- Carries a kitchen machine's electrics, about 1 kg, reached through a rear hatch. 400 a year.
- Datum: middle of the mounting face at the floor's underside; seen from behind, x right, y up.
- Floor top y = 2: M5 screws from below, x = ±105, 15 behind the face.
- Board: M3 on 130 x 80 round (49,203), 8 off the face.
- Supply: M3 from the front side at (-55,80), (65,80).
- M4 from behind: relay (-49,170), (-49,230); speed controller (-100,129), (-100,241); terminals (116,88), (116,144).
- Leads come through from the front at (20,143) and (-94,60), in grommets for 20 mm holes.
- Room: 4 in front, 77 behind, 260 high, 150 each side.
- Drips and flour can fall through roof slots just beyond both sides. Warm air.

Everything here is light, but it gives off heat, and water can drop in from both sides. I fold the panel from 2 mm 5052. It bends without cracking and spreads the supply's heat far better than stainless steel.

A foot 30 mm deep turns to the rear and stands on the floor. Its clinch nuts take the screws from below, so no tool has to reach in behind the wiring.

Each side edge folds back into a wall 70 mm deep, from y = 34 to 250. The two walls stand between the electrics and the drips, stiffen the sheet, and stay clear of the rear cover. Over them the panel is 290 mm wide, and its top is at 255.

Board, relay, controller and terminals screw into clinch standoffs and nuts, so one person can change them through the hatch. The supply has threads of its own and gets two plain 3.4 mm holes. The laser cuts every hole with the blank.

The part in build123d (millimetres):

```python
"""Electrics panel."""

import math
from build123d import *

SHEET = 2
SIDES = (-1, 1)
CLEAR = {3: 3.4, 4: 4.5, 5: 5.5, 6: 6.6, 8: 9, 10: 11}
CLINCH_HOLE = {3: 4.2, 4: 5.4, 5: 6.4, 6: 8.7}
ELECTRICS_X, ELECTRICS_W, ELECTRICS_H, ELECTRICS_FOOT, ELECTRICS_SCREW_Y = -142, 290, 255, 30, 105
SPLASH_WALL, SPLASH_WALL_Z = 70, (34, 250)  # between the electrics and the drips from the roof slots
BOARD_AT = (49, 203)
BOARD_L = 140
BOARD_W = 90
BOARD_HOLE_IN = 5
SUPPLY_AT, SUPPLY_HOLES = (0, 80), (-55, 65)
RELAY_AT, RELAY_HOLES = (-49, 200), 60
REGULATOR_AT, REGULATOR_HOLES = (-100, 185), 112
STRIP_AT = (116, 116)
STRIP_HOLES = 56
GROMMETS, GROMMET_HOLE = ((20, 143), (-94, 60)), 20


def facing(point, way, across=None):
    """A place whose z points along way."""
    return Plane(point, x_dir=across, z_dir=way).location


def on(frame, places):
    return [frame * place for place in places]


FLIP = Rot(180, 0, 0)
ELECTRICS = facing((ELECTRICS_X, 0, 0), (-1, 0, 0), (0, -1, 0))


def grid(across, along=None):
    return [(i * across / 2, j * (along or across) / 2) for i in SIDES for j in SIDES]


FOOT_SCREWS = [Pos(ELECTRICS_X - ELECTRICS_FOOT / 2, s * ELECTRICS_SCREW_Y, 0) * FLIP for s in SIDES]
BOARD_HOLES = grid(BOARD_L - 2 * BOARD_HOLE_IN, BOARD_W - 2 * BOARD_HOLE_IN)
STANDOFFS = [Pos(BOARD_AT[0] + x, BOARD_AT[1] + y, -SHEET) for x, y in BOARD_HOLES]
SUPPLY_SCREWS = [Pos(SUPPLY_AT[0] + x, SUPPLY_AT[1], -SHEET) * FLIP for x in SUPPLY_HOLES]
UNIT_SCREWS = [Pos(x, y + s * span / 2, 2) for (x, y), span in ((RELAY_AT, RELAY_HOLES), (REGULATOR_AT, REGULATOR_HOLES), (STRIP_AT, STRIP_HOLES)) for s in SIDES]
DOWN = (Align.CENTER, Align.CENTER, Align.MAX)


def drill(places, d, depth):
    """Holes from each place inward."""
    with Locations(*places):
        Cylinder(d / 2, depth, align=DOWN, mode=Mode.SUBTRACT)


def outline(*points):
    return Face(Wire.make_polygon([Vector(p) for p in points]))


def flats(path, t, radius=None):
    """The straight runs (start, end, normal to the left) of a sheet whose right face follows a path; the inner bend radius is t, unless given."""
    path, radius = [Vector(p) for p in path], radius or t
    ways = [(b - a).normalized() for a, b in zip(path, path[1:])]
    turns = [math.atan2(a.cross(b).Z, a.dot(b)) for a, b in zip(ways, ways[1:])]
    setbacks = [0, *((radius + t * (turn > 0)) * math.tan(abs(turn) / 2) for turn in turns), 0]
    return [(path[k] + way * setbacks[k], path[k + 1] - way * setbacks[k + 1], Vector(-way.Y, way.X)) for k, way in enumerate(ways)]


def folded(path, t, radius=None):
    """The section of that sheet."""
    runs, edges = flats(path, t, radius), []
    for depth in (0, t):
        lines = [(a + left * depth, b + left * depth) for a, b, left in runs]
        edges += [Edge.make_line(a, b) for a, b in lines]
        edges += [Edge.make_tangent_arc(b, b - a, c) for (a, b), (c, _) in zip(lines, lines[1:])]
    edges += [Edge.make_line(end, end + left * t) for end, left in ((runs[0][0], runs[0][2]), runs[-1][1:])]
    return Face(Wire.combine(edges)[0])


def flange(a, b, away, inside, t, height, angle=90, wide=0, mitre=(0, 0)):
    """Folds a flange on the edge a to b of a sheet's outer face; wide carries it past the bend's ends, mitre cuts its tip back at a and b."""
    a, b, along = Vector(a), Vector(b), Vector(away).cross(Vector(inside))
    if (b - a).dot(along) < 0:
        a, b, mitre = b, a, mitre[::-1]
    root, length, flat = Plane(a, x_dir=along, z_dir=inside).location, (b - a).length, height - 2 * t
    revolve(root * outline((0, 0, 0), (length, 0, 0), (length, 0, t), (0, 0, t)), Axis(a + Vector(inside) * 2 * t, along), angle)
    leaf = root * Pos(0, 0, 2 * t) * Rot(angle, 0, 0) * Pos(0, 0, -2 * t)
    extrude(leaf * outline((-wide, 0), (length + wide, 0), (length + wide - mitre[1], flat), (mitre[0] - wide, flat)), t)


with BuildPart() as part:
    half = ELECTRICS_W / 2 - 2 * SHEET
    extrude(Plane.YZ * folded([(SHEET, ELECTRICS_FOOT), (SHEET, -SHEET), (ELECTRICS_H, -SHEET)], SHEET), half, both=True)
    for s in SIDES:
        flange(*[(s * half, z, -SHEET) for z in SPLASH_WALL_Z], (s, 0, 0), (0, 0, 1), SHEET, SPLASH_WALL)
    drill(on(ELECTRICS.inverse(), FOOT_SCREWS), CLINCH_HOLE[5], 2 * SHEET)
    drill([place * FLIP for place in STANDOFFS], CLINCH_HOLE[3], SHEET)
    drill(SUPPLY_SCREWS, CLEAR[3], SHEET)
    drill(UNIT_SCREWS, CLINCH_HOLE[4], 2 * SHEET)
    drill([Pos(*at) for at in GROMMETS], GROMMET_HOLE, SHEET)

result = part.part
```
